- Holds a 400 V plug's four terminals and keeps them apart.
- Datum: the housing's joint face, + toward the socket.
- Terminals: round heads, 9 mm, on a 21.5 mm circle at 12, 3, 6 and 9 o'clock, rear ends at −18.7. Earth is at 6 and must be easy to recognise.
- Each has a radial M3.5 screw at −14.7 with a 7 mm head, driven from outside to 0.8 N·m. Loosened screws must stay in.
- Cores enter from behind into 4.2 mm bores.
- Housing: 39.8 mm bore to −11.1; central 7.4 mm boss to −12.5 for a 3.5 x 13 screw; 9.4 mm sleeves, tapering to 9.24 mm at their ends, round the phase pins and 1.6 mm barriers midway between poles, to −7.5; two 1.6 mm ribs 4.65 mm either side of earth, from 17 mm below the axis outward.
- From −11.1 back to −21 there is 45 mm of room across; it narrows behind that.
- A pin can push back with 50 N.

This part holds live metal, so it is flame-retardant PA6. One open-and-shut mould makes it, as every pocket and slot runs along the pull with 0.6° of draft.

A 2 mm plate closes the back and takes the 50 N. On it stand four keyhole-shaped pockets with walls of about 1.5 to 1.9 mm. The round part, 9.15 mm, holds the terminal's head. The slot, 7.3 mm, holds the screw's head and so stops the pin turning. Outside the screw's head the slot narrows to 5.9 mm: a driver passes, but a 7 mm head doesn't.

Funnels narrow from 6.6 to 4.2 mm and lead stray strands into the bores. A collar 1.5 mm high marks earth's. Only the earth pocket's walls are cut back to clear the housing's two ribs, so the carrier fits one way. The central screw sits in a well and clamps 2 mm of plastic onto the boss.

The part in CadQuery (millimetres):

```python
"""Carrier."""

import math

import cadquery as cq

PLAY, DRAFT = 0.2, 0.6
PIN_CIRCLE_R = 10.75
PHASE_ANGLES = (0, 90, 270)
EARTH_ANGLE = 180
POLES = (*PHASE_ANGLES, EARTH_ANGLE)
SPIGOT_BORE_R = 19.9
SPIGOT_END = -11.1
BOSS_END = -12.5
TERMINAL_D = 9
TERMINAL_END = -18.7
BORE_D = 4.2
CARRIER_R, CARRIER_WALL, PLATE, PLATE_X = 22.1, 1.6, 2, TERMINAL_END - 0.15
HUB_D, HEAD_WELL_D, HEAD_SLOT, WINDOW, PIN_PLAY = 11, 7.2, 7.3, 5.9, 0.15
CODE_Z = -17
EARTH_COLLAR = 1.5


def outline(*corners):
    """A closed outline through corners (x, z)."""
    return cq.Workplane("XZ").polyline(corners).close()


def turned(*corners):
    """The outline through the corners, revolved about the X axis."""
    return outline(*corners).revolve(360, (0, 0, 0), (1, 0, 0))


def at_pole(body, angle):
    return body.rotate((0, 0, 0), (1, 0, 0), angle)


def mirrored(corners, across):
    """The corners, followed by their images with coordinate `across` reversed."""
    return corners + [tuple(-v if k == across else v for k, v in enumerate(corner)) for corner in reversed(corners)]


def band(x0, x1, r0, r1):
    return turned((x0, r0), (x1, r0), (x1, r1), (x0, r1))


def keyhole(wall, taper):
    """A terminal's round pocket and the slot that holds its screw's head, grown by a wall."""
    half, length = HEAD_SLOT / 2 + wall, -PLAY - PLATE_X

    def edge(grown):
        """The slot's corners, with its sides moved outwards; the lips slope at 45 degrees."""
        slope = grown * math.tan(math.radians(22.5))
        lips = [
            (half + grown, CARRIER_R - 1.9 + slope),
            (WINDOW / 2 + grown, CARRIER_R - 1.2 + slope),
            (WINDOW / 2 + grown, CARRIER_R + 2 + grown),
        ]
        end = [(half + grown, CARRIER_R + 1 + grown)] if wall else lips
        return mirrored([(half + grown, PIN_CIRCLE_R - grown), *end], 0)

    floor = cq.Workplane("YZ", origin=(PLATE_X, 0, 0))
    pocket = (
        floor.center(0, PIN_CIRCLE_R)
        .circle((TERMINAL_D + PIN_PLAY) / 2 + wall)
        .extrude(length, taper=taper)
    )
    slot = (
        floor.polyline(edge(0)).close()
        .workplane(offset=length)
        .polyline(edge(-length * math.tan(math.radians(taper)))).close()
        .loft(ruled=True)
    )
    return pocket.union(slot)


back, step = PLATE_X - PLATE, SPIGOT_END - 2 * PLAY
mouth = BORE_D / 2 + 1.2

carrier = band(back, PLATE_X, 0, CARRIER_R + 3)
walls = keyhole(CARRIER_WALL + 0.3, DRAFT)
for angle in POLES:
    carrier = carrier.union(at_pole(walls, angle))
carrier = carrier.union(
    turned((PLATE_X, 0), (PLATE_X, HUB_D / 2 + 0.1), (BOSS_END, HUB_D / 2), (BOSS_END, 0))
)
carrier = carrier.intersect(
    turned((back, 0), (back, CARRIER_R + 0.05), (step, CARRIER_R - 0.05),
           (step, SPIGOT_BORE_R - 0.2), (0, SPIGOT_BORE_R - 0.3), (0, 0))
)

# Pockets, whose lips keep the screws in; funnels for the cores; a well for the central screw
pocket = keyhole(0, -DRAFT)
funnel = turned(
    (back, 0), (back, mouth), (PLATE_X - 0.6, BORE_D / 2), (PLATE_X, BORE_D / 2), (PLATE_X, 0)
).translate((0, 0, PIN_CIRCLE_R))
for angle in POLES:
    carrier = carrier.cut(at_pole(pocket, angle))
for angle in POLES:
    carrier = carrier.cut(at_pole(funnel, angle))
carrier = carrier.cut(
    turned((back, 0), (back, HEAD_WELL_D / 2 + 0.1), (BOSS_END - PLATE, HEAD_WELL_D / 2), (BOSS_END - PLATE, 1.9),
           (BOSS_END, 1.9), (BOSS_END, 0))
)

# Earth: its walls are cut back for the housing's two ribs, and a collar marks its funnel
carrier = carrier.cut(
    outline((0, CODE_Z + 0.3), (step, CODE_Z + 0.15), (step, -CARRIER_R), (0, -CARRIER_R))
    .extrude(TERMINAL_D, both=True)
)
collar = turned(
    (back, mouth), (back - EARTH_COLLAR, mouth + 0.3), (back - EARTH_COLLAR, mouth + 1.4), (back, mouth + 1.6)
).translate((0, 0, PIN_CIRCLE_R))
carrier = carrier.union(at_pole(collar, EARTH_ANGLE))

result = carrier
```
